On the port side of a drone's belly the crew needs three things within one hand's reach: an arming socket, a main switch and a payload socket. The belly is 0.8 mm thick, sloping and slightly curved, with a round hole of 76 mm. The hole's middle lies 815 mm ahead of the tail's tip and 52 mm below the chine, the belly's upper edge. The arming socket's body is 34 x 16 mm; it is fitted from behind and held by two M3 screws 25 mm apart. Its plug is pulled by a finger loop, with up to 50 N. The switch has an M6 bush and a 10 mm nut, the payload socket an M8 thread and a 13 mm nut. All three are made for a wall of 2 mm. Rain runs down the outside. The yearly need is 60.

The sockets need a flat wall of 2 mm, and the belly offers neither the flatness nor the thickness. The panel makes the transition. Its outer face is flat, while the back of its flange follows the hull with a 0.1 mm gap for adhesive. Sintered PA12 gives that curved face directly.

The flange is 86 mm across and overlaps the hole by 5 mm all round, so it sheds water and carries the bond. A hollow spigot of 75.6 mm centres the panel in the hole with 0.2 mm of play, and its rim stiffens the plate against the pull on the plug.

The arming socket's opening, 34.4 x 16.4 mm, lies near the middle, where the plug's loop has room. The switch sits behind and above it, the payload socket above. At these places the M8 nut clears both the spigot's rim and the nearest flange screw.

The arming socket's opening alone is not tight: a gap of 0.2 mm stays round the body, and rain would creep in. So once all three parts are fitted, and before the panel is bonded in, a 2 mm bead of silicone-free MS polymer sealant is laid on its back, all round the edge of the socket's flange. Both flange screws lie inside the bead, so it stops water that gets in under their heads and spreads behind the wall. Their threads run right through the flange, past the bead; medium thread locker closes them. Silicone won't do, as its vapour can blind the drone's hydrogen sensors.

CAD program (CadQuery, mm):

```python
"""Switch panel. Bonded in the belly's side; it carries the arming socket, the main switch and the payload's socket.

Drawn in place, in the fuselage's own axes: x to starboard, y forward from the tip of the tail, z up from the chine.
"""

import math
import cadquery as cq

GLUE = 0.1  # bond line
PLAY = 0.2  # on each side of the spigot in its hole, and of the arming socket's body in its opening, which a bead of sealant closes from behind
CLEAR = {3: 3.4, 4: 4.5, 5: 5.5}  # clearance holes, ISO 273
LENGTH, BELLY, SKIN = 1376, 116, 0.8
FLAT_FROM, FLAT_TO = 262, 1104  # the flat floor of the belly
HULL = [  # station, half width at the chine, height, depth, half width of the floor
    (0, 0, 0, 0, 0),
    (28, 61, 18, 44, 38),
    (96, 98, 37, 79, 64),
    (190, 120, 61, 104, 86),
    (FLAT_FROM, 132, 81, BELLY, 99),
    (385, 146, 113, BELLY, 107),
    (580, 161, 158, BELLY, 114),
    (785, 163, 196, BELLY, 114),
    (990, 154, 215, BELLY, 108),
    (FLAT_TO, 144, 212, BELLY, 100),
    (1190, 133, 200, 106, 90),
    (1280, 116, 170, 80, 76),
    (1349, 81, 108, 44, 52),
    (LENGTH, 0, 0, 0, 0),
]
BILGE = 0.12  # the section's shape, as a part of its sizes
PANEL_AT, PANEL_HOLE_D, PANEL_D, PANEL = (815, -52), 76, 86, 2  # the switch panel in the belly's port side
ARMING_AT, MAIN_SWITCH_AT, PAYLOAD_SOCKET_AT = (10, -3), (-20, 12), (6, 24)  # on the panel, forward and up
POWER_WIDTH = 34
POWER_HEIGHT = 16
POWER_SCREW = 12.5


def panel_place():
    """On the belly's port side, with x aft and y up the slope."""
    y, z = PANEL_AT
    span = panel_spans(0)[1]
    along = (y - span[0][0]) / (span[-1][0] - span[0][0])
    top, bottom = (edge.positionAt(along, mode="parameter") for edge in side_edges(span))
    hit = top + (bottom - top) * (z / bottom.z)
    normal = cq.Face.makeRuledSurface(*side_edges(span)).normalAt(hit)
    outward = normal if normal.x < 0 else normal * -1
    return cq.Plane(origin=hit, xDir=cq.Vector(0, 0, 1).cross(outward), normal=outward)


def slopes_of(rows):
    """At each row, the slopes of smooth curves through the rows that never overshoot them."""
    spans = [b[0] - a[0] for a, b in zip(rows, rows[1:])]
    rates = [[(v - u) / h for u, v in zip(a[1:], b[1:])] for a, b, h in zip(rows, rows[1:], spans)]
    between = [[3 * (g + h) / ((2 * h + g) / p + (h + 2 * g) / q) if p * q > 0 else 0 for p, q in zip(a, b)] for a, b, g, h in zip(rates, rates[1:], spans, spans[1:])]
    return [rates[0], *between, rates[-1]]


def spans_of(rows, slopes):
    """Four control rows for each span of those curves."""
    handle = lambda k, reach: (rows[k][0] + reach, *(size + reach * slope for size, slope in zip(rows[k][1:], slopes[k])))
    return [[a, handle(k, (b[0] - a[0]) / 3), handle(k + 1, (a[0] - b[0]) / 3), b] for k, (a, b) in enumerate(zip(rows, rows[1:]))]


def hull_rows(inset):
    """The rows of the hull, inset from its skin."""
    rows = [(inset, 0, 0, 0, 0)]
    for (y, half, height, depth, floor), slopes in zip(HULL[1:-1], slopes_of(HULL)[1:]):
        side, up, down, edge = (inset * math.hypot(1, slope) for slope in slopes)
        lean = (half - floor) / depth
        rows.append((y, half - side * math.hypot(1, lean / 2), height - up, depth - down, floor - edge * math.hypot(1, lean) + down * lean))
    return [*rows, (LENGTH - inset, 0, 0, 0, 0)]


def panel_spans(inset):
    """The two spans behind the panel, which meet at station 785."""
    return spans_of(hull_rows(inset), slopes_of(HULL))[6:8]


def side_edges(span):
    """The upper and lower edges of the belly's sloping port side."""
    top = [cq.Vector(-half, y, 0) for y, half, height, depth, floor in span]
    bottom = [cq.Vector(-(floor + BILGE * (half - floor)), y, (BILGE - 1) * depth) for y, half, height, depth, floor in span]
    return cq.Edge.makeBezier(top), cq.Edge.makeBezier(bottom)


place, spigot = panel_place(), PANEL_HOLE_D / 2 - PLAY

panel = (
    cq.Workplane(place)
    .workplane(offset=-2)
    .circle(PANEL_D / 2)
    .extrude(2 + PANEL)
    .faces(cq.selectors.DirectionMinMaxSelector(place.zDir))
    .edges()
    .chamfer(1)
)

# the back follows the hull
for span in panel_spans(-GLUE):
    side = cq.Face.makeRuledSurface(*side_edges(span))
    panel = panel.cut(cq.Solid.extrudeLinear(side, cq.Vector(40, 0, 0)))

# the hollow spigot
panel = panel.union(cq.Workplane(place).workplane(offset=-SKIN - 2).circle(spigot).extrude(SKIN + 3))
panel = panel.cut(cq.Solid.makeCone(spigot - 1, spigot - 2, SKIN + 2, place.toWorldCoords((0, 0, -SKIN - 2)), place.zDir))

# the arming socket with its two screws, the main switch and the payload's socket
openings = (
    cq.Workplane(place)
    .pushPoints([(-ARMING_AT[0], ARMING_AT[1])])
    .rect(POWER_WIDTH + 2 * PLAY, POWER_HEIGHT + 2 * PLAY)
    .extrude(PANEL)
)
screws = (
    cq.Workplane(place)
    .pushPoints([(-ARMING_AT[0], ARMING_AT[1] + way * POWER_SCREW) for way in (1, -1)])
    .circle(CLEAR[3] / 2)
    .extrude(PANEL)
)
main_switch = cq.Workplane(place).pushPoints([(-MAIN_SWITCH_AT[0], MAIN_SWITCH_AT[1])]).circle(6.4 / 2).extrude(PANEL)
payload_socket = cq.Workplane(place).pushPoints([(-PAYLOAD_SOCKET_AT[0], PAYLOAD_SOCKET_AT[1])]).circle(8.4 / 2).extrude(PANEL)

result = panel.cut(openings).cut(screws).cut(main_switch).cut(payload_socket)
```
